A wall box of 220 x 320 mm holds a 160 A fuse switch, and its front must close against water jets and 5 J blows (IK08), insulate without an earth, show the fuse links and come off each time the switch is used. From the box's centre and its rim, 128 mm from the wall, an octagonal tongue stands 4.5 mm high and 3 mm thick, 208.4 x 308.4 mm inside with corners cut by 37.8 mm, and must squeeze a foam strip 5.1 mm wide from 4.5 to 3 mm. Columns at x = ±97.5 and y = ±147.5 mm end level with the rim and take M14 x 2 screws with 11.5 mm necks and 19.4 mm heads, tightened to 2.5 N·m, which must stay with the removed part and accept a sealing wire 37 mm above the rim; the limit is 200 mm from the wall, and 20,000 are made a year.

The links must be seen and the front must take blows, so I choose clear polycarbonate, injection moulded in a polished tool, with walls of about 3 mm.

The screws stand outside the tongue. Diagonal walls cut across the corners inside them, so one seal loop is enough and no screw needs its own.

The seal groove is 5.3 mm wide and 7.5 mm deep. With the 4.5 mm tongue fully in, 3 mm is left for the foam. At that point the corner tubes land on the columns, so more torque cannot crush the foam further.

Each tube has a 4 mm seat with an M14 x 2 thread, 22 mm above the rim. A screw is wound through it once; after that its 11.5 mm neck slides in the seat and its thread cannot simply fall back out. A 4.5 mm hole in each tube lets the sealing wire out toward the corner. The cover is 51 mm deep and ends 179 mm from the wall.

The part in build123d (millimetres):

```python
"""Cover, drawn in its place on the box: x across and y up from the box's centre, z out from the wall.
z = 0 is the wall, so the box's rim lies at z = 128."""

from math import sqrt
from build123d import *

DRAFT = 0.6
WALL = 3
HALF_X, HALF_Y, DEPTH = 110, 160, 179
LONGER = HALF_Y - HALF_X
RIM_Z = 128
CORNER_R = 12.5
RIM, RIM_CHAMFER = 102, 36.5
THREAD_D = 14
SEAT_T = 4
GROOVE = 103.1
GROOVE_W = 5.3
GROOVE_H = 7.5
COVER_IN, COVER_OUT, ROOF_Z, TUBE_D, SPRUE_D = 101.3, 104.3, 138, 24.2, 5
SEAT_Z = 154
HEAD_D = 19.4
BARREL_D = 17.5
WIRE_D = 4.5
WIRE_Z = 165
CORNERS = [(i * (HALF_X - CORNER_R), j * (HALF_Y - CORNER_R)) for i, j in ((-1, 1), (1, 1), (1, -1), (-1, -1))]
CUT = Mode.SUBTRACT
FLAT = [Plane.XY]


def grow(outline, start, end, draft=DRAFT, mode=Mode.ADD, on=FLAT):
    """Extrudes a sketch from start to end on each plane, narrowing by the draft."""
    solid = extrude(outline, abs(end - start), dir=(0, 0, 1), taper=draft, mode=Mode.PRIVATE)
    solid = solid if end > start else solid.mirror(Plane.XY)
    add([plane.offset(start) * solid for plane in on], mode=mode)


def pad(width, y, start, end, x=(0,), r=0, **how):
    """A rectangle at each x, from y[0] to y[1] or y long about the middle."""
    y0, y1 = y if isinstance(y, tuple) else (-y / 2, y / 2)
    with BuildSketch(mode=Mode.PRIVATE) as plan:
        with Locations([(u, (y0 + y1) / 2) for u in x]):
            RectangleRounded(width, y1 - y0, r) if r else Rectangle(width, y1 - y0)
    grow(plan.sketch, start, end, **how)


def boss(d, start, end, at=((0, 0),), **how):
    with BuildSketch(mode=Mode.PRIVATE) as plan:
        with Locations(*at):
            Circle(d / 2)
    grow(plan.sketch, start, end, **how)


def prism(points, start, end, flips=((1, 1),), **how):
    """A polygon and its mirror images."""
    with BuildSketch(mode=Mode.PRIVATE) as plan:
        for i, j in flips:
            corners = [(i * x, j * y) for x, y in points]
            turn = sum(a[0] * b[1] - a[1] * b[0] for a, b in zip(corners, corners[1:] + corners[:1]))
            Polygon(corners if turn > 0 else corners[::-1], align=None)
    grow(plan.sketch, start, end, **how)


QUARTERS = ((1, 1), (-1, 1), (1, -1), (-1, -1))


def octagon(half, chamfer=None):
    """Parallel to the rim, unless a chamfer is given."""
    c, y = chamfer or RIM_CHAMFER + (half - RIM) * (2 - sqrt(2)), half + LONGER
    side = [(half - c, -y), (half, c - y), (half, y - c), (half - c, y)]
    return side + [(-u, -v) for u, v in side]


DIAGONALS = [Plane((x, y, WIRE_Z), z_dir=(x / abs(x), y / abs(y), 0)) for x, y in CORNERS]

x, y = COVER_IN, COVER_IN + LONGER
with BuildPart() as cover:
    pad(2 * COVER_OUT, 2 * (COVER_OUT + LONGER), ROOF_Z, DEPTH, r=6, draft=1)
    fillet(cover.edges().group_by(Axis.Z)[-1], 1.5)
    pad(2 * HALF_X, 2 * HALF_Y, RIM_Z, ROOF_Z, r=CORNER_R)
    prism([(x - 32, y), (x, y - 32), (x, y)], DEPTH, ROOF_Z, QUARTERS, mode=CUT)  # pockets behind the diagonal walls
    prism([(72, 157.5), (107.5, 122), (107.5, 142.5), (92.5, 157.5)], RIM_Z, RIM_Z + GROOVE_H, QUARTERS, mode=CUT)
    boss(TUBE_D, ROOF_Z, DEPTH, CORNERS)
    boss(TUBE_D - 0.4, RIM_Z + GROOVE_H, RIM_Z, CORNERS)
    prism(octagon(GROOVE + GROOVE_W), RIM_Z, RIM_Z + GROOVE_H, mode=CUT)
    prism(octagon(GROOVE), RIM_Z + GROOVE_H, RIM_Z)
    prism(octagon(COVER_IN), RIM_Z, DEPTH - WALL, draft=1, mode=CUT)
    boss(HEAD_D + 0.6, DEPTH, SEAT_Z, CORNERS, mode=CUT)
    boss(HEAD_D, RIM_Z, SEAT_Z - SEAT_T, CORNERS, mode=CUT)
    boss(THREAD_D, SEAT_Z, SEAT_Z - SEAT_T, CORNERS, draft=0, mode=CUT)
    boss(WIRE_D, TUBE_D, BARREL_D / 2, draft=0, mode=CUT, on=DIAGONALS)  # a sealing wire leaves each tube in line with its screw's hole
    boss(SPRUE_D + 4, DEPTH, DEPTH - 0.3, draft=30, mode=CUT)
    boss(SPRUE_D + 0.2, DEPTH - 0.3, DEPTH, draft=0)

result = cover.part
```
